A radio receiver rides in a small housing on top of an outdoor robot. This part is the housing's floor and its only support on the 4 mm metal lid. Datum: the housing's centre, on the lid's top.

- Cover above: 150 x 190 mm, corner radius 54. Its five screws enter from below at (-38, -68), (38, -68), (54, 30), (6, 76) and (-58, -4), 4.2 mm thick.
- Receiver: 70 x 56 mm, centred at (0, -22), with 4.2 x 13 mm tapping screws through 4 mm flanges at x ±42.
- Cables rise through a 20.1 mm lid hole at (-36, 42). Three 4.2 mm tapping screws come up round it on a 15 mm radius.
- A loose charging cable crosses the lid underneath, up to 16 mm high.
- Must keep rain out of the lid hole. Radio waves need not pass through it: the aerial stands elsewhere on the lid, and its lead is one of the cables.
- 100 a year.

A floor on one off-centre foot, with bosses above and a seal groove below, would need a costly mould for 100 pieces. Sintered PA12 needs none. Paint closes its pores against rain.

The floor is 6 mm thick and follows the cover's outline. It stands 30 mm above the lid, so the charging cable passes with 14 mm to spare, or 11 under the heads of the cover's screws, which hang 3 mm down. The foot widens from 52 mm at the lid to 60 under the floor, where the housing's weight bends it.

A 16 mm bore takes the cables. Round it, a 19.5 mm spigot reaches 5 mm down, through the 4 mm lid, and covers the hole's metal edge.

A 40 x 3 mm O-ring lies in a groove 2.4 mm deep, which squeezes it by 20%. The three lid screws stand inside that ring, so their holes need no seals. Two bosses 8 mm high carry the receiver, with pilot holes 11 mm deep for the 9 mm of screw that enters.

CAD program (build123d, mm):

```python
"""Radome base."""

import math
from build123d import *

UP = (Align.CENTER, Align.CENTER, Align.MIN)
DOWN = (Align.CENTER, Align.CENTER, Align.MAX)


def polar(radius, angle, centre=(0, 0)):
    return centre[0] + radius * math.cos(math.radians(angle)), centre[1] + radius * math.sin(math.radians(angle))


def ring_of(radius, count, start=0):
    return [polar(radius, start + 360 * k / count) for k in range(count)]


CLEAR = {3: 3.4, 4: 4.5, 5: 5.5, 6: 6.6, 8: 9, 10: 11, 12: 13.5, 16: 17.5}
LID_T = 4
RADOME_W = 150
RADOME_L = 190
RADOME_LIFT = 30
RADOME_FLOOR = 6
RADOME_CORNER = 0.36  # corner radius as a share of the width
PILOT_D = 3.3
PILOT_L = 16
RADOME_SCREWS = [(-38, -68), (38, -68), (54, 30), (6, 76), (-58, -4)]
FOOT_AT, FOOT_D, FOOT_BORE, FOOT_SCREWS = (-36, 42), 52, 16, ring_of(15, 3)
FOOT_GROOVE = (39, 47)
FOOT_GROOVE_H = 2.4
FOOT_SPIGOT_D = 19.5
RECEIVER_AT = (0, -22)
RECEIVER_SCREWS = [(-42, 0), (42, 0)]
RECEIVER_BOSS = 8


def annulus(bore, outside):
    with BuildSketch() as ring:
        Circle(outside / 2)
        Circle(bore / 2, mode=Mode.SUBTRACT)
    return ring.sketch


def radome_plan(inset=0):
    with BuildSketch() as plan:
        RectangleRounded(RADOME_W - 2 * inset, RADOME_L - 2 * inset, RADOME_CORNER * RADOME_W - inset)
    return plan.sketch


with BuildPart() as base:
    extrude(Pos(0, 0, RADOME_LIFT) * radome_plan(), amount=RADOME_FLOOR)
    with Locations(*RADOME_SCREWS):
        Hole(CLEAR[4] / 2)
    with Locations(FOOT_AT):
        Cone(FOOT_D / 2, FOOT_D / 2 + 4, RADOME_LIFT, align=UP)
        Cylinder(FOOT_SPIGOT_D / 2, LID_T + 1, align=DOWN)
        Hole(FOOT_BORE / 2)
        with Locations(*FOOT_SCREWS):
            Cylinder(PILOT_D / 2, PILOT_L, align=UP, mode=Mode.SUBTRACT)
    extrude(Pos(*FOOT_AT) * annulus(*FOOT_GROOVE), amount=FOOT_GROOVE_H, mode=Mode.SUBTRACT)
    with Locations((*RECEIVER_AT, RADOME_LIFT + RADOME_FLOOR + RECEIVER_BOSS)), Locations(*RECEIVER_SCREWS):
        Cylinder(5, RECEIVER_BOSS, align=DOWN)
        Cylinder(PILOT_D / 2, 11, align=DOWN, mode=Mode.SUBTRACT)

result = base.part
```
